- Job: one of two cross-members that carry the hot chamber of a vacuum oven above the sheet floor of its case, and pass as little heat down as possible.
- Datum: top of the floor, centre line of the oven.
- Chamber: a flat upright rib with two M5 threads at 172 either side, 162.5 up. Hot, each thread moves about 0.5 mm outwards.
- Insulation board: its underside rests on this part at 71.6 up. It has 30 mm holes at 172 either side.
- Wires and capillaries cross at 55 and 145 either side, 20.5 up, in rubber grommets with a groove 16 across and 2 wide.
- Load: chamber and samples, about 65 kg over both members, so 160 N at each thread.
- Floor room: 420 wide.
- Temperature: about 200 °C at the rib, near room temperature at the floor.
- 800 a year.

Carrying 160 N is easy; the heat path decides the shape. I laser-cut and bend one piece of 1.9 mm DC01 steel. A 22 mm foot, 408 long, is spot welded to the floor, and two posts only 14 wide rise to the rib's threads.

From the 22 mm upstand to the screw a post is 140 long. It passes about 50 x 26.6e-6 x 170 / 0.14 = 1.6 W. It buckles at about π² x 210,000 x 8 / 140² = 850 N, five times its load. Being slim, it also bends as the chamber grows.

Between the posts a web, 316 wide, rises to 71.6 and carries the board. A 7 mm gap on each side keeps it off the posts, so they stay long and thin. The screw holes are 5.5 for M5. Four 16 mm holes take the grommets.

The part in OpenSCAD (millimetres):

```openscad
// Support.

$fn = 96;

CASE_W = 432;
CASE_H = 500;
BASE_T = 1.52;
LAP = 22;
FOOT_H = 32;
HALF = CASE_W / 2;
TOP = FOOT_H + CASE_H;
MID = TOP - HALF;  // height of the chamber's axis
FLOOR = FOOT_H + BASE_T;
M5_CLEAR = 5.5;
BORE = 305;
WALL = 3.42;
OUT = BORE / 2 + WALL;
RIB_H = 30;
RIB_SCREWS = [[-172, -120], [172, -120]];
SUPPORT_T = 1.9;
POST_W = 14;
BOARD_T = 25;
JACKET = OUT + RIB_H;  // half the room inside the insulation
DECK = MID - JACKET - BOARD_T;
TRUNK_X = -55;
BRANCH_X = 145;
GROMMET_Z = 54;
GROMMET_D = 16;
SIDES = [-1, 1];
eps = 0.01;

x = RIB_SCREWS[1][0];
z = RIB_SCREWS[1][1];
height = MID + z + POST_W / 2 - FLOOR;

// Section of a sheet bent to a right angle, its outer corner at the origin
module folded(lap, t) {
    r = 2 * t;  // outside of the bend
    n = 24;
    polygon(concat(
        [[-lap, 0]],
        [for (i = [0:n]) let (a = -90 + 90 * i / n) [-r + r * cos(a), r + r * sin(a)]],
        [[0, lap], [-t, lap]],
        [for (i = [0:n]) let (a = -90 * i / n) [-r + (r - t) * cos(a), r + (r - t) * sin(a)]],
        [[-lap, t]]
    ));
}

module post() {
    length = height - LAP / 2;
    translate([-POST_W / 2, LAP / 2])
        offset(r = 4) offset(delta = -4)
            square([POST_W, length]);
}

module plate() {
    for (s = SIDES)
        translate([s * x, 0]) post();
    // the panel runs down into the upstand
    translate([-(x - POST_W), LAP / 2])
        square([2 * (x - POST_W), DECK - FLOOR - LAP / 2]);
}

module holes() {
    for (p = RIB_SCREWS)
        translate([p[0], MID + p[1] - FLOOR])
            circle(d = M5_CLEAR);
    for (gx = [TRUNK_X, BRANCH_X], s = SIDES)
        translate([s * gx, GROMMET_Z - FLOOR])
            circle(d = GROMMET_D);
}

module support() {
    difference() {
        union() {
            rotate([90, 0, 90])
                linear_extrude(2 * (HALF - 12), center = true)
                    folded(LAP, SUPPORT_T);
            rotate([90, 0, 0])
                linear_extrude(SUPPORT_T)
                    plate();
        }
        translate([0, eps, 0])
            rotate([90, 0, 0])
                linear_extrude(SUPPORT_T + 2 * eps)
                    holes();
    }
}

support();
```
